A hand latch must hold the door of an electrical box, snap shut by itself and take a padlock. Datum: its pivot, a rivet with an 8 mm shoulder on the box's inside wall; y points to the door.

1. A second 8 mm shoulder stands at (0, 35) and is to limit the swing. Both rivet heads leave 2.4 mm over the wall.
2. The door's outer face is at y = 57. Its slot runs from x = −36 to −4 and is 10 mm wide across the latch's plane, open at the door's edge. The latch holds the edge at x = −4.
3. A return spring hooks on at (26, 5), 11 mm off the wall side of the latch, and pulls toward −y with about 19 N.
4. A thumb opens it, pushing toward −x.
5. The padlock's shackle is 8 mm. With it in place the door can't lift.
6. Up to 50 mm may stand above the door.

Indoor use; 1,000 a year.

One flat lever does the job, laser-cut from 2 mm DC01, which leaves 0.4 mm under the rivet heads, then folded once and zinc plated. The hook reaches 8.5 mm over the slot's edge, 0.8 above the door's face. An arc slot round the second rivet allows 10 degrees, which moves the hook about 10 mm and clears the edge by 1.6.

Above the hook the nose slopes, so a closing door pushes the latch aside and the spring brings it back. The same nose is the thumb piece. Its tip is rounded to 8 mm and stands about 24 above the door.

The padlock eye is 13 mm, centred 11.8 above the door. A shackle through it reaches over the door's sheet beside the slot, so the door can't rise past it even if the latch is pushed over. A folded tab carries a pierced tongue for the spring: 19 N at 26 mm gives 0.5 N m.

The model, in build123d:

```python
"""Latch."""

from build123d import *

DEPTH = 222
WALL = 2
LATCH_SLOT, LATCH_AT, LATCH_SWING, LATCH_GUIDE = 32, (20, 165), 10, 35
PULL_X = 46
PULL_Z = 115
PULL_OUT = 11
PULL_L = 55
PULL_TAB = 9
SHOULDER_D = 8
EYE = SHOULDER_D + 0.3


def polar(r, angle):
    return Vector(r, 0).rotate(Axis.Z, angle)


CUT = Mode.SUBTRACT


def rect(x0, y0, x1, y1, r=0, mode=Mode.ADD):
    with Locations(((x0 + x1) / 2, (y0 + y1) / 2)):
        if r:
            RectangleRounded(abs(x1 - x0), abs(y1 - y0), r, mode=mode)
        else:
            Rectangle(abs(x1 - x0), abs(y1 - y0), mode=mode)


def discs(d, *points, mode=Mode.ADD):
    with Locations(*points or [(0, 0)]):
        Circle(d / 2, mode=mode)


def holes(d, *points):
    discs(d, *points, mode=CUT)


def arc_slot(r, start, turn, width, mode=CUT):
    with BuildLine(mode=Mode.PRIVATE):
        path = CenterArc((0, 0), r, start, turn)
    SlotArc(path, width, mode=mode)


def strip(t, *points):
    """Section of a strip along its centre line, bent at an inside radius of t."""
    with BuildSketch(mode=Mode.PRIVATE) as s:
        for side in (Side.LEFT, Side.RIGHT):
            with BuildLine():
                Polyline(*points)
                offset(amount=t / 2, side=side, kind=Kind.INTERSECTION)
            make_face()
        for before, corner in zip(points, points[1:-1]):
            fillet(vertices().sort_by_distance(corner)[:2].sort_by_distance(before)[0], t)
            fillet(vertices().sort_by_distance(corner)[0], 2 * t)
    add(s.sketch)


def flange(t, way, reach, span, height):
    """A flange on a plate that lies on z = 0. Its outside stands at reach toward the angle way; a negative height folds it down."""
    with BuildSketch(Plane.XZ.rotated((0, 0, way)).offset(-span[0])) as s:
        strip(t, (reach - 3 * t, t / 2), (reach - t / 2, t / 2), (reach - t / 2, height + t * (height < 0)))
    extrude(s.sketch, span[1] - span[0], dir=polar(1, way + 90))


def spring_eye(place):
    """A pierced tongue for the hook of a spring that ends at place and pulls toward its +x."""
    with Locations(place * Pos(-0.65, 0)):
        Cylinder(3.5, WALL)
        Cylinder(1.25, WALL, mode=CUT)


x, z, door = PULL_X - LATCH_AT[0], PULL_Z + PULL_L - LATCH_AT[1], DEPTH + 0.8 - LATCH_AT[1]
throat = LATCH_SLOT / 2 - 0.4 - LATCH_AT[0]
with BuildPart() as p:
    with BuildSketch():
        Polygon((-24, -10), (11, -10), (14, door - 12), (throat, door - 8), (throat, door), (4.5, door), (4.5, door + 6),
                (-20.5, door + 34), (-24, door + 2), align=None)
        fillet(vertices().sort_by(Axis.Y)[-1], 8)
        fillet(vertices().filter_by(lambda v: v.X > 4 or v.Y < 0), 1)
        rect(0, z, x - 1.5 * WALL, z + PULL_TAB)  # spring arm
        holes(13, (-12, door + 11))  # padlock eye
        holes(EYE)
        arc_slot(LATCH_GUIDE, 90, -LATCH_SWING, EYE)
    extrude(amount=WALL)
    flange(WALL, 0, x + WALL / 2, (z, z + PULL_TAB), PULL_OUT + 5)
    spring_eye(Plane((x, z, PULL_OUT), (0, -1, 0), (1, 0, 0)).location)

result = p.part
```
